A fixed axle on which a ball launcher's head rolls.

- Datum: the rear face of the aluminium arm that holds the axle. Distances run forward from it.
- Arm: 20 mm bore, from 0 to 42 mm and again from 142 to 172.5 mm.
- Head: two hinge plates with 20 mm plain bushes, at 44–54 and 174–184 mm.
- In front of the second plate: a 2 mm friction washer, a 5 mm steel washer that must not turn on the axle, and disc springs 5.6 mm high. A self-locking M20 × 1 nut, 9.6 mm high, presses them with 2.5 kN.
- The friction gives up to 21 N m, which the axle must pass into the arm.
- Side load: about 2 kN on each hinge plate at a shot.
- Rain; regreasing is rare.
- 150 a year.

The axle stays still while the head turns on it, in the wet, so I turn it from 304 stainless bar: a rusty pin would ruin the bushes.

The shank is 19.95 mm for an easy fit. Only the 20 mm under the head is 20.04 mm, to press into the arm. That short press fit passes the friction torque into the arm, and the rest of the pin slides through without force. A head of 26 × 3 mm ends the pressing and takes the springs' pull.

Bending is modest. The front hinge plate's middle is only about 7 mm from the arm: 2 kN × 7 mm over 785 mm³ is 18 MPa. At the rear plate the lever can be longer, as the press fit ends at 20 mm and the shank has play in the arm beyond it: from there to the plate's middle is 29 mm, and 2 kN × 29 mm over 785 mm³ is 74 MPa at most. 304 yields at about 205 MPa.

Two flats, 15 mm across, keep the steel washer from turning. They start 1 mm beyond the front hinge plate, so its bush runs on the full round. The pin is 209 mm long under its head, which leaves about two threads beyond the nut. The M20 × 1 thread is cut before the flats are milled.

The model, in build123d:

```python
"""Roll pin. Pressed into the arm under its head; the far end is M20 x 1, with two flats that hold the steel washer.

The arm's rear face is z = 0, and forward is -z.
"""

import math
from build123d import *

PIN_PLAY = 0.05
PRESS = 0.04
PIN_HEAD = 3
PIN_BRIM = 3
PIN_CHAMFER = 0.8
ARM_BACK = 22
HEAD_Y = 92
ROLL_PIN = 20
BEAM_W = 120
LUG_T = 10
BEAM_BACK = HEAD_Y - BEAM_W / 2
LINING_T = 2
DRAG_T = 5
DRAG_FLATS = 15
DRAG_PITCH = 1
DISC_SPRING_FITTED = 1.85
DISC_SPRINGS = 3
DRAG_NUT = (32, 9.6)
DRAG_STACK = LINING_T + DRAG_T + DISC_SPRINGS * DISC_SPRING_FITTED
UP = (Align.CENTER, Align.CENTER, Align.MIN)
DOWN = (Align.CENTER, Align.CENTER, Align.MAX)
ROLL_PIN_GRIP = ARM_BACK + BEAM_BACK + BEAM_W + LUG_T
ROLL_PIN_L = math.ceil(ROLL_PIN_GRIP + DRAG_STACK + DRAG_NUT[1] + 2 * DRAG_PITCH)
ROLL_FLATS_L = ROLL_PIN_L - ROLL_PIN_GRIP - LINING_T / 2

with BuildPart() as pin:
    Cylinder(ROLL_PIN / 2 + PIN_BRIM, PIN_HEAD, align=UP)
    Cylinder((ROLL_PIN - PIN_PLAY) / 2, ROLL_PIN_L, align=DOWN)
    ends = pin.edges().filter_by(GeomType.CIRCLE).group_by(Axis.Z)
    chamfer(ends[0] + ends[-1], PIN_CHAMFER)
    Cylinder((ROLL_PIN + PRESS) / 2, ROLL_PIN, align=DOWN)
    with BuildSketch(Plane.XY.offset(-ROLL_PIN_L)):
        with GridLocations(0, DRAG_FLATS + ROLL_PIN, 1, 2):
            Rectangle(ROLL_PIN, ROLL_PIN)
    extrude(amount=ROLL_FLATS_L, mode=Mode.SUBTRACT)

result = pin.part
```
